- In a hoist's chain tensioner, a steel plate must slide up and down against a beam while M12 bolts hold it there. This piece sits round each bolt, inside the plate's slot.
- Datum: the beam's face. The plate lies on it and is nominally 12 mm thick, between 11.5 and 13.0 mm as rolled.
- The plate has two slots, 20.5 mm wide and 122 mm long, with two bolts in each. A washer 37 mm across on each bolt laps over the slot's edges from outside.
- The bolt is clamped with up to 30 kN, and the plate must still move freely.
- If the hoist stalls, the slots' lower ends strike two of these pieces, one in each slot, with 11.2 kN each.
- Dry, dusty place, with little movement.
- 80 a year.

The bolt must be tight and the plate loose, so the clamping force has to bypass the plate. A bush does that if it is always longer than the plate is thick. The thickest plate is 13.0 mm; at 13.2 mm the bush leaves 0.2 mm of play there and 1.7 mm with the thinnest. No plate needs machining.

An outside diameter of 20 mm gives 0.5 mm of play in the slot, enough for dust and coating. The bore of 12.25 mm fits the bolt closely, so each bush stays centred on its bolt. The ring between has 196 mm² and carries 30 kN at 153 MPa.

In a stall, 11.2 kN on a 20 mm bush and a 12 mm plate is 47 MPa of bearing pressure. C45 resists wear from the slot's edges better than mild steel. Each bush is turned and parted from bright bar, then tumbled and zinc plated.

The model, in FreeCAD:

```python
"""Tension bush."""

import FreeCAD as App
import Part
from FreeCAD import Vector

TENSION_T = 12
TENSION_BUSH_D = 20
TENSION_BUSH_L = TENSION_T + 1.2  # the thickest plate of EN 10029 class A still slides under the washers


def ring(outer, inner, length):
    return Part.makeCylinder(outer / 2, length).cut(Part.makeCylinder(inner / 2, length))


result = ring(TENSION_BUSH_D, 12.25, TENSION_BUSH_L)
Part.show(result)
```
